Behind each flank of a robot a 70 mm loudspeaker of 110 g must sit centred on a 74 mm hole in the 4 mm plastic wall, which a perforated panel covers from outside. From the hole's centre, the speaker's two fixing holes lie 39.5 mm up and down; its flange is 1.5 mm thick, its cone 64 mm across, and it comes with 2.9 × 9.5 mm thread-forming screws that must not reach the wall. The robot rolls over sills, the speaker must be replaceable from inside without marking the outer face, and 200 mounts are needed a year.

No screw may show outside, so the mount is bonded to the inside of the wall and the speaker is screwed to the mount.

A spigot of 73.4 mm drops into the wall's hole with 0.3 mm of play all round and centres the ring while the adhesive sets. It is 3 mm long and so ends 1 mm short of the panel outside. Its tip is chamfered to find the hole.

The ring is 88 mm across, which gives a broad bonding face and leaves over 3 mm of material outside the screw holes. It is 9 mm thick. The screws pass the 1.5 mm flange and go 8 mm into the ring, 1 mm short of the wall. The bore of 68 mm clears the cone.

PA12 holds thread-forming screws in 2.3 mm pilots. Powder printing makes the part without a tool.

CAD program (OpenSCAD, mm):

```openscad
// Torso speaker ring.

$fn = 192;

SIDES = [-1, 1];
BODY_WALL = 4;
PILOT = 2.3;  // for 2.9 thread-forming screws
GRILLE_PORT = 74;
BIG_SPEAKER = 70;
SPEAKER_EAR = 4.5;
RING_T = 9;
CHAMFER = 0.5;
eps = 0.01;

// Holes square to the top of the ring, from a little above it to depth below it.
module pierce(points, diameter, depth, above = 2) {
    for (p = points)
        translate([p[0], p[1], RING_T - depth])
            cylinder(d = diameter, h = depth + above);
}

function speaker_ears(diameter) =
    [for (side = SIDES) [0, side * (diameter / 2 + SPEAKER_EAR)]];

// A cylinder from low to high.
module barrel(diameter, low, high) {
    translate([0, 0, low])
        cylinder(d = diameter, h = high - low);
}

// The part that sits in the grille port, chamfered at its lower edge.
module spigot(diameter, low) {
    hull() {
        barrel(diameter - 2 * CHAMFER, low, 0);
        barrel(diameter, low + CHAMFER, eps);
    }
}

module ring(diameter, port) {
    difference() {
        union() {
            cylinder(r = diameter / 2 + 2 * SPEAKER_EAR, h = RING_T);
            spigot(port - 0.6, 1 - BODY_WALL);
        }
        pierce([[0, 0]], diameter - 2, RING_T + BODY_WALL);
        pierce(speaker_ears(diameter), PILOT, RING_T + eps);
    }
}

ring(BIG_SPEAKER, GRILLE_PORT);
```
